- Covers and holds a radio link antenna hanging under a drone's front arm.
- It hangs from a fixed metal stub with an outside thread M30 x 1.5, 16 mm long. Datum: the stub's lower end.
- The antenna is a rod 8 mm in diameter. It runs from 22 to 99.5 mm below the datum, and its 2.5 mm cable comes down through the stub.
- Must let 2.4 and 5.8 GHz through and keep spray off the antenna.
- Fitted and removed by hand; it must stop in the same place each time.
- Sun, rotor wash, vibration and daily hosing.
- 40,000 a year.

Radio must pass, so metal and carbon-filled plastics are out. ASA lets it through and stands sun better than ABS. Injection moulding gives the closed, tapered shape in one shot.

The sleeve is a long cup. It is 36 mm across at the thread, narrows quickly below the stub, and ends 13 mm across at the tip. That keeps it light and small in the rotor wash. The walls beside the antenna are about 2.4 mm, and the closed end is 2.5 mm thick. The inside narrows to 8.4 mm at the bottom, so it centres the 8 mm rod, which is glued in.

The glued rod turns with the sleeve, and a climb of 13 mm at 1.5 mm a turn puts nearly nine turns of twist into its cable. So the sleeve is turned backwards nine times before it is screwed on; the cable then ends up untwisted. Once unscrewed, the sleeve is left free to unwind.

The tip is closed. Without a drain, water that hosing drives past the thread would stay round the antenna and weaken the radio. So a 3 mm hole is drilled through the side 15 mm above the tip. About 0.12 ml of glue fills the gap round the rod's lowest 10 mm and ends 1 mm below the hole. A jet aimed at the hole can still wet the rod there, but that water runs out again.

The sleeve covers 13 of the stub's 16 mm, with 10 mm of thread and a run-out groove below it. Both are cut on the lathe after moulding, because a moulded inside thread would need an unscrewing core. Under the groove, a step meets the stub's end face and stops the sleeve at the same height each time. The groove is 30.5 mm across and 3 mm high, and the wall round it is 2.4 mm. Without it the thread would run right up to the step, where the lathe tool can't cut it to full depth, and the stub would jam in the last turn before it seats.

CAD program (FreeCAD, mm):

```python
"""Antenna sleeve, tip down. The stub's lower end, the brief's datum, is at z = -148."""

import FreeCAD as App
import Part
from FreeCAD import Vector
from math import radians, sin, tan

ADAPTER_END = -148
ADAPTER_HEAD = -132
LANCE_THREAD = 30
ANTENNA_TIP = -250


def lean(angle):
    return tan(radians(angle))


def outline(points, r=0):
    """A polygon; a third number rounds that corner, and r the others."""
    corners = [Vector(p[0], 0, p[1]) for p in points]
    ends, arcs = [], []
    for i, p in enumerate(points):
        corner = corners[i]
        radius = p[2] if len(p) > 2 else r
        if not radius:
            ends.append((corner, corner))
            continue
        back = (corners[i - 1] - corner).normalize()
        ahead = (corners[(i + 1) % len(corners)] - corner).normalize()
        half = back.getAngle(ahead) / 2
        start = corner + back * (radius / tan(half))
        end = corner + ahead * (radius / tan(half))
        middle = corner + (back + ahead).normalize() * (radius / sin(half) - radius)
        ends.append((start, end))
        arcs.append((i, Part.Arc(start, middle, end).toShape()))
    arcs = dict(arcs)
    edges = []
    for i, (start, end) in enumerate(ends):
        if i in arcs:
            edges.append(arcs[i])
        edges.append(Part.LineSegment(end, ends[(i + 1) % len(ends)][0]).toShape())
    return Part.Face(Part.Wire(edges))


def turned(profile):
    """Revolves a profile of (radius, z)."""
    return outline(profile).revolve(Vector(0, 0, 0), Vector(0, 0, 1), 360)


class Screwed:
    def __init__(self, male, d, pitch, mouth, floor):
        self.male = male
        self.d = d
        self.pitch = pitch
        self.mouth = mouth
        self.floor = floor


def thread_ends(t, moulded, seat=None):
    """(radius, z) along a thread from its mouth: at the major diameter, or with stock and draft as it leaves the mould. Up to a seat it stays as moulded."""
    def raw(z):
        draft = abs(t.mouth - z) * lean(0.6)
        return t.d / 2 + (0.3 + draft if t.male else -0.54 * t.pitch - draft), z
    if moulded:
        return [raw(t.mouth), raw(seat or t.floor)]
    return [(t.d / 2, t.mouth), (t.d / 2, t.floor)] + ([raw(t.floor), raw(seat)] if seat else [])


NUT_TOP = ADAPTER_HEAD - 3
RUN_OUT = (30.5, 3)  # the groove between thread and step: diameter and height
SLEEVE_DRAIN = (3, 15)  # diameter, and height above the tip
SLEEVE_THREAD = Screwed(False, LANCE_THREAD, 1.5, NUT_TOP, ADAPTER_END + RUN_OUT[1])
moulded = False

mouth, floor = thread_ends(SLEEVE_THREAD, moulded)
groove = [] if moulded else [(RUN_OUT[0] / 2, ADAPTER_END), (RUN_OUT[0] / 2, SLEEVE_THREAD.floor)]
sleeve = turned([mouth, (18, NUT_TOP), (17.6, ADAPTER_END - 2), (11, ADAPTER_END - 11, 4), (6.5, ANTENNA_TIP, 4), (0, ANTENNA_TIP), (0, ANTENNA_TIP + 2.5),
                 (4.2, ANTENNA_TIP + 2.5), (8.6, ADAPTER_END - 10), (13.5, ADAPTER_END - 2.5), (13.6, ADAPTER_END), *groove, floor])
if not moulded:  # the drain is drilled through one side; the glue stays below it
    r, height = SLEEVE_DRAIN[0] / 2, SLEEVE_DRAIN[1]
    sleeve = sleeve.cut(Part.makeCylinder(r, 20, Vector(0, 0, ANTENNA_TIP + height), Vector(1, 0, 0)))

result = sleeve
Part.show(result)
```
